- Fixed blade of a hand shear that cuts mild steel up to 2 mm thick and 1000 wide.
- Datum: the middle of the cutting edge, level with the table top; right is as the operator sees it.
- Seat in the table: a step 60 deep. Its wall is 15.5 in front of the cut plane, and its floor ends 3 in front of that plane. It runs from 531 left to the table's end, 520 right.
- M12 threads in the wall, 30 down, at ±100, ±300 and ±480.
- Beside each thread, two jack screws stand 0.5 out of the wall: one 18 right and 16 down, one 18 left and 44 down. A 6 mm key must reach them from behind with the blade in place.
- The upper blade passes 0.1 behind the edge.
- Load at any point: 5.1 kN down, 1.3 kN forward.
- Changed with hand tools; oiled daily. 300 a year.

The edge must stay sharp and straight for years, so the blade is D2, milled soft, hardened and then ground.

**Two edges.** It is 60 high, 15 thick and 1040 long, with a cutting edge along the top and bottom of its rear face. Screw and key holes repeat when it is turned end for end, so a blunt edge is exchanged in the same seat. The lower edge overhangs the seat's floor by 3 and carries no load while it waits.

**Relief.** Behind each edge the face falls away at 3 degrees over 12 mm. Only the edge comes near the upper blade, and the countersunk heads lie in the 36 mm flat between the reliefs.

**Setting.** Holes of 7.5 let the key through to the jack screws, so the gap is set without removing the blade. Between jack screws the blade spans up to 164. There 1.3 kN bends it 1300 x 164³ / (48 x 210 000 x 14 800) = 0.04 mm, less than half the gap.

The part in CadQuery (millimetres):

```python
"""Lower blade. Origin: the middle of the cutting edge. Both rear edges cut, and are relieved."""

from math import radians, tan
import cadquery as cq

BLADE_L = 1040
BLADE_H = 60
BLADE_SCREWS = (-480, -300, -100, 100, 300, 480)  # from the blade's middle
HEAD_SINK = 0.3
LOWER_T, LOWER_RELIEF, LOWER_RELIEF_H = 15, 3, 12
LOWER_HOLLOW, LOWER_CHAMFER = LOWER_RELIEF_H * tan(radians(LOWER_RELIEF)), 1
JACK_X, JACK_Z, JACK_KEY_HOLE = 18, 14, 7.5  # each blade screw draws the blade onto two of them; their key passes through the blade
HIGH_JACKS, LOW_JACKS = ([(x + side * JACK_X, side * JACK_Z - BLADE_H / 2) for x in BLADE_SCREWS] for side in (1, -1))
CLEARANCE = {3: 3.4, 5: 5.5, 6: 6.6, 8: 9, 10: 11, 12: 13.5, 16: 17.5}


def sink_radius(d):
    """At the mouth of a countersink for an ISO 10642 head, which lies HEAD_SINK under the face."""
    return 1.12 * d + HEAD_SINK


blade = (
    cq.Workplane("YZ")
    .polyline([(0, 0), (-LOWER_T, 0), (-LOWER_T, -BLADE_H), (0, -BLADE_H), (-LOWER_HOLLOW, LOWER_RELIEF_H - BLADE_H),
               (-LOWER_HOLLOW, -LOWER_RELIEF_H)])
    .close()
    .extrude(BLADE_L / 2, both=True)
    .faces("<Y").edges("|X").chamfer(LOWER_CHAMFER)
)

# The holes start at the hollow rear face; local x is up, local y is along the blade
blade = (
    blade.copyWorkplane(cq.Workplane("ZX", origin=(0, -LOWER_HOLLOW, 0)))
    .pushPoints([(-BLADE_H / 2, x) for x in BLADE_SCREWS])
    .cskHole(CLEARANCE[12], 2 * sink_radius(12), 90)
    .pushPoints([(z, x) for x, z in HIGH_JACKS + LOW_JACKS])
    .hole(JACK_KEY_HOLE)
)

result = blade
```
